On each arm of a quadcopter a small circuit board joins the motor's three leads to the controller's, and this piece fixes that board to the arm. The board is 35 x 8.4 mm with 1 mm corner radii, and its plated holes carry up to 25.2 V on the underside; the anodised metal arm has a flat top at least 9.4 mm wide. It must hold through constant motor vibration and come off when a dealer changes the arm, at a rate of 1,200 a year.

Fixing and insulating are one job here, so I use double-sided foam tape. Screws would need holes in a narrow, highly stressed arm, and hard glue would make the board difficult to remove.

The tape has the board's full outline, 35 x 8.4 mm with 1 mm corners. That puts foam under every plated hole, so the arm's thin anodising is not the only insulation at 25.2 V. It also leaves 0.5 mm of flat arm on each side, so no edge hangs over.

The foam is 1 mm thick, which keeps the holes' rims that far from the metal. The outline is laser cut from sheet and needs no die.

CAD program (build123d, mm):

```python
"""Arm tape."""

import math
from build123d import *

LINK_L = 35
LINK_W = 8.4
TAPE_T = 1


def corners(x, y):
    return [(x, y), (-x, y), (-x, -y), (x, -y)]


def polar(r, angle):
    return r * math.cos(math.radians(angle)), r * math.sin(math.radians(angle))


def belt_arcs(circles, grow=0):
    """The arcs (centre, radius, first angle, sweep) of a belt round the circles, moved outward by grow; straights join them."""
    headings = [math.atan2(b[1] - a[1], b[0] - a[0]) - math.asin((b[2] - a[2]) / math.dist(a[:2], b[:2])) for a, b in zip(circles, circles[1:] + circles[:1])]
    arcs = []
    for k, (x, y, r) in enumerate(circles):
        side = math.copysign(1, r)
        sweep = side * (side * (headings[k] - headings[k - 1]) % math.tau)
        arcs.append(((x, y), abs(r) + side * grow, math.degrees(headings[k - 1]) - side * 90, math.degrees(sweep)))
    return arcs


def belt(circles, grow=0):
    """The face inside such a belt."""
    spots = [[Vector(centre) + Vector(polar(r, first + part * sweep)) for part in (0, 0.5, 1)] for centre, r, first, sweep in belt_arcs(circles, grow)]
    edges = []
    for arc, following in zip(spots, spots[1:] + spots[:1]):
        edges += [Edge.make_three_point_arc(*arc), Edge.make_line(arc[2], following[0])]
    return Face(Wire(edges))


def oblong(length, width, r, x=0, y=0):
    return [(x + u, y + v, r) for u, v in corners(length / 2 - r, width / 2 - r)]


def link_edge():
    return oblong(LINK_L, LINK_W, 1)


def flat(edge, thickness, *holes):
    with BuildPart() as sheet:
        with BuildSketch():
            add(belt(edge))
        extrude(amount=thickness)
        for spots, d in holes:
            with Locations(*spots):
                Hole(d / 2)
    return sheet.part


result = flat(link_edge(), TAPE_T)
```
